Background: a robot's curved door swings on a hub with two ball bearings. The hub turns round a fixed upright pin, which also props the deck above.

Heights are from the top of the lower support.
- Lower support at 0 and deck underside at 40 mm; each has a 6.6 mm hole on the axis
- Bearings 6001 (12 x 28 x 8 mm) at 0 to 8 and 22 to 30 mm, with a loose sleeve between their inner rings; the inner rings are about 17 mm across
- The bearings are already pressed into the hub when the pin goes in, by hand
- The deck's load must not pass through the bearings
- Loads: 180 N from above, 300 N sideways
- Indoors, dry
- Yearly need: 1,000

Two diameters do the work. The lower 30.2 mm is turned to 11.99 mm, so that it slips through inner rings that are already in the hub. Above it the pin grows to 17 mm, which gives the deck a broad seat and stays on the inner ring's width.

The bearing stack is 30 mm high. The extra 0.2 mm keeps the shoulder off it, so the deck's 180 N goes down the pin and not through the rings. The overall length of 40 mm sets the gap between the supports.

Each end has an M6 thread 15 mm deep, joined by a 5 mm bore, so one screw from below and one from above fix it. With 300 N in the middle of a 40 mm span the moment is 3 N m, about 18 MPa on the bored section. Strength is no issue, so free-cutting steel will do. Seat and shoulder are turned in one chucking to keep them square, and zinc protects the rest.

The part in CadQuery (millimetres):

```python
"""King pin."""

import cadquery as cq

DECK_T = 3
DOOR_DECK_Z = 535
BIN_DECK_Z = 584
DOOR_DECK_TOP = DOOR_DECK_Z + DECK_T
TAP_DEPTH = 15
KING_D = 12
KING_HEAD_D = 17
SPACER_H = 6  # height of the lower support, on whose top the pin stands
HUB_Z = DOOR_DECK_TOP + SPACER_H
CARRIER_Z = 574

KING_L, KING_SEAT, KING_SEAT_D = BIN_DECK_Z - HUB_Z, CARRIER_Z + 0.2 - HUB_Z, KING_D - 0.01  # seat g6: the pin slips through the inner rings

pin = (
    cq.Workplane("XY")
    .circle(KING_SEAT_D / 2)
    .extrude(KING_SEAT)
    .faces("<Z")
    .edges()
    .chamfer(0.5)
    .faces(">Z")
    .workplane()
    .circle(KING_HEAD_D / 2)
    .extrude(KING_L - KING_SEAT)
    .faces(">Z")
    .workplane()
    .hole(2 * 2.5)
    .faces(">Z")
    .workplane()
    .hole(6, TAP_DEPTH)
    .faces("<Z")
    .workplane()
    .hole(6, TAP_DEPTH)
)

result = pin
```
